Inside a 500 mm aluminium beam, wheels need a hard surface to run on. Each beam has four such tracks, so we need 2,000 a year.

The track lies on a flat seat between two ribs that stand 8.4 mm apart. The ribs are later rolled over its edges by 0.5 mm a side. Its running face must stand 0.8 mm above the seat. Covers close both ends of the beam flush.

Hardened steel wheels, 19 mm in diameter with a tread 5.4 mm wide crowned to R250, roll along the middle with up to 494 N each. At assembly they enter from one end. The track gets one film of grease and is never relubricated. The air is dry, and temperature may swing by 40 K.

A crowned steel wheel at 494 N presses on a patch of about 2.8 × 0.34 mm, near 1,000 MPa. I choose hard-rolled 301 stainless spring strip of 46 to 50 HRC. It is bought at its thickness with a bright rolled face, so it needs no hardening or surface grinding here, and it doesn't rust if the grease film thins. I estimate that it bears about 1,200 MPa rolling; that is still to be tested.

The strip is 8 × 0.8 mm. It slides in between the ribs with 0.2 mm a side, and after rolling leaves 7 mm clear for the 5.4 mm tread.

Length is 499.4 mm. Aluminium shrinks more than this steel, by about 500 × 7×10⁻⁶ × 40 = 0.14 mm over a 40 K drop, so 0.6 mm of room keeps the covers from squeezing it. A 0.5 mm bevel on the running face at each end leads the wheels on.

The part in CadQuery (millimetres):

```python
"""Raceway strip. From the middle of its running face, which lies underneath here: z points toward the seat."""

import cadquery as cq

BEAM_L = 500
STRIP_W, STRIP_T, STRIP_L = 8, 0.8, BEAM_L - 0.6  # 0.6 shorter than the beam, whose covers shut it in
STRIP_LEAD = 0.5  # a bevel at each end leads the wheels on as they enter

result = (
    cq.Workplane("XY")
    .box(STRIP_W, STRIP_L, STRIP_T, centered=(True, True, False))
    .faces("<Z")
    .edges("|X")
    .chamfer(STRIP_LEAD)
)
```
